A micro servo's case needs a lid for its underside, 20,000 a year, that also keeps the motor on its seat and grips the lead. It continues a 22.8 x 12.2 mm case and meets it 4.7 mm above the base; from the output axis, x runs from -16.7 to 6.1. Above it lies a 20.4 x 9.8 mm board, its underside at 2.4 give or take 0.35, with leads and pegs below it down to 1.4. The motor stands on the board at x = -11.55, 8 mm long in x and 10 wide, and its lower end at 3.2 reaches into the lid. A foam pad 7 x 5 x 2 mm goes under the board at x = -11.55 and should be squeezed by about a third. Two tongues of the case, 10.04 mm over their outer faces, reach down to 3.55 to locate the lid. Four 1 x 18 mm screws with 1.8 x 0.6 mm heads enter from below at x = -15.05 and 4.45, y = ±4.45; their threads start at 15.8 and need 2.5 mm. Three 1.2 mm cores leave side by side at x = 6.1.

A shallow tray does all of this in one moulding, and ABS parted at the rim needs no side action.

The floor is 1.05 thick. That leaves 1.35 mm under the board, so the 2 mm pad is squeezed by a third and pushes board and motor upward. The tray's mouth is 10.1 wide, 0.03 a side over the tongues. Round the motor it is eased to 10.22, which leaves 0.11 a side.

Corner pads rise to 2.05, the board's lowest place. With the heads sunk 0.7 they leave 1.35 mm of plastic under each head, where the bare floor would leave 0.35. The 18 mm screws then reach 18.7 and get 2.9 mm of thread.

The lead's notch in the end wall is 3.8 wide but only 1.0 high. The screws therefore squeeze the 1.2 mm insulation by 0.2, and a tug on the lead meets the case before the solder.

CAD program (CadQuery, mm):

```python
"""Bottom cover."""

import cadquery as cq

CASE_L = 22.8
CASE_W = 12.2
AXIS_END = 6.1  # output axis to the near end of the case
CASE_X = AXIS_END - CASE_L / 2
WALL, DRAFT, CORNER, EDGE_R = 1.05, 0.5, 0.6, 0.3
SEAM_LOW = 4.7
POCKET_PLAY = 0.11  # a side, round the motor, at the rim
MOTOR_SEAT = 15.2  # height of the seat that the motor's upper face is pressed to
SCREW_INSET = 1.65
GROOVE_D = 1.25
FOOT_D = 3.8
SCREW_HOLE = 1.15
SINK_D = 1.95
SINK_DEPTH = 0.7
SCREWS = [(CASE_X + i * (CASE_L / 2 - SCREW_INSET), j * (CASE_W / 2 - SCREW_INSET)) for i in (-1, 1) for j in (-1, 1)]
MODULE = 0.3  # the servo's gears; here they only give the motor's place
MOTOR_PINION, FIRST_WHEEL = 7, 31  # teeth
PINION, WHEEL = 8, 31
PIN_X = -MODULE * (WHEEL + PINION) / 2
MOTOR_X = PIN_X - MODULE * (FIRST_WHEEL + MOTOR_PINION) / 2
MOTOR_D = 10.0
MOTOR_AF = 8.0
MOTOR_L = 12.0
BOARD_T = 0.8
BOARD_Z = MOTOR_SEAT - MOTOR_L - BOARD_T
BOARD_PLAY = 0.35  # above and below: the board goes where the motor's length puts it
WIRE_D = 1.2
NOTCH_W, NOTCH_H = 3 * WIRE_D + 0.2, WIRE_D - 0.2  # the case screws squeeze the lead's insulation in the notch
NOTCH_Z = SEAM_LOW - NOTCH_H


def level(z, x=0):
    return cq.Workplane("XY", origin=(x, 0, z))


def flatted(d, across):
    """A round with two flats, which face +x and -x."""
    return cq.Sketch().circle(d / 2).rect(across, d + 1, mode="i")


def rounded(length, width, corner):
    return cq.Sketch().rect(length, width).vertices().fillet(corner)


def pocket():
    """The inside of the lower case, eased round the motor, with a groove in each corner for a screw."""
    depth = SEAM_LOW - WALL
    room = (
        level(SEAM_LOW, CASE_X)
        .placeSketch(rounded(CASE_L - 2 * WALL, CASE_W - 2 * WALL, GROOVE_D / 2))
        .extrude(-depth, taper=DRAFT)
    )
    motor = (
        level(SEAM_LOW, MOTOR_X)
        .placeSketch(flatted(MOTOR_D + 2 * POCKET_PLAY, MOTOR_AF + 2 * POCKET_PLAY))
        .extrude(-depth, taper=DRAFT)
    )
    grooves = level(SEAM_LOW).pushPoints(SCREWS).circle(GROOVE_D / 2).extrude(-depth, taper=DRAFT)
    return room.union(motor).union(grooves)


cover = (
    level(SEAM_LOW, CASE_X)
    .placeSketch(rounded(CASE_L, CASE_W, CORNER))
    .extrude(-SEAM_LOW, taper=DRAFT)
    .faces("<Z")
    .edges()
    .fillet(EDGE_R / 2)
    .cut(pocket())
)

# corner pads take the screws' heads
pad_h = BOARD_Z - BOARD_PLAY - WALL
pads = (
    level(WALL)
    .pushPoints(SCREWS)
    .circle(FOOT_D / 2)
    .extrude(pad_h)
    .intersect(level(WALL, CASE_X).rect(CASE_L - WALL, CASE_W - WALL).extrude(pad_h))
)
cover = cover.union(pads)

# notch that grips the lead
cover = cover.cut(level(NOTCH_Z, AXIS_END).box(3 * WALL, NOTCH_W, SEAM_LOW, centered=(True, True, False)))

cover = cover.cut(level(0).pushPoints(SCREWS).circle(SCREW_HOLE / 2).extrude(SEAM_LOW))
cover = cover.cut(level(0).pushPoints(SCREWS).circle(SINK_D / 2).extrude(SINK_DEPTH))

result = cover
```
